This part displaces the air in one channel of a pipette: 300 µL in 15 mm of travel, within 1%, and then 3 mm more to clear the tip. It hangs in a moving bar by two ledges 5.3 mm apart, whose top at rest is the datum; above them is a slot 7.2 mm wide and 1.8 mm high, and from the slot's roof a 2.8 mm spring, 7 mm long as fitted, holds the part down with 2 N, while the bar may be slightly off pitch and must not bend it. Below the datum it slides through a fixed, greased 5 × 1 mm O-ring at 28.9 mm, into a cylinder 5.2 mm across at its floor, 49.9 mm down. Twelve go into each pipette, 240,000 a year, and all are steamed at 121 °C.

300 µL in 15 mm needs an area of 20 mm², so the diameter is 5.05 mm. Volume follows the diameter squared: ±0.009 mm is 2 × 0.009 / 5.05 = ±0.36%, well inside 1%.

A moulded rod has draft and would not hold that. I mould the piston in PEI along its axis, so that no parting line crosses the seal, then skim it parallel and polish it for the O-ring. PEI is hard enough to turn cleanly and keeps its size at 121 °C. A small cone in the lower end takes the lathe's centre.

It reaches 31.2 mm below its head. At rest the full diameter ends 1.5 mm below the O-ring's centre, and at full travel 0.7 mm is left above the cylinder's floor. The end is tapered to enter the O-ring without cutting it.

The head is 6.8 mm across and 1.4 mm thick. The shank has 0.125 mm of float a side between the ledges, which takes up pitch errors. The spring sits in a pocket 6.6 mm deep that runs through the head into the shank, and a narrower core hole continues below it.

CAD program (build123d, mm):

```python
"""Piston, head up. z = 0 is its lower end; the datum, under the head, is at z = 31.2.

PISTON_Z, HEAD_Z and HEAD_SPRING_Z are heights at rest above the lower end of the pipette's channel.
"""

from build123d import *

CUT = Mode.SUBTRACT
PISTON_D = 5.05
PISTON_Z = 37.5
HEAD_Z = 68.7
HEAD_H = 1.4
HEAD_SPRING_Z = 63.5


def turned(*points):
    """A solid of revolution through (radius, height) points."""
    with BuildPart() as solid:
        with BuildSketch(Plane.XZ):
            Polygon(*points, align=None)
        revolve()
    return solid.part


stock = 0

r, head, seat = PISTON_D / 2, HEAD_Z - PISTON_Z, HEAD_SPRING_Z - PISTON_Z
with BuildPart() as piston:
    add(turned((0, 0), (r - 0.4, 0), (r + stock / 4, 0.8 + stock / 2), (r + stock, head), (3.4, head),
               (3.4, head + HEAD_H), (0, head + HEAD_H)))
    add(turned((0, 0), (1, 0), (0, 1.7)), mode=CUT)  # takes the lathe's centre
    add(turned((0, 12), (0.9, 12), (1.05, seat), (1.45, seat), (1.52, head + HEAD_H), (0, head + HEAD_H)), mode=CUT)

result = piston.part
```
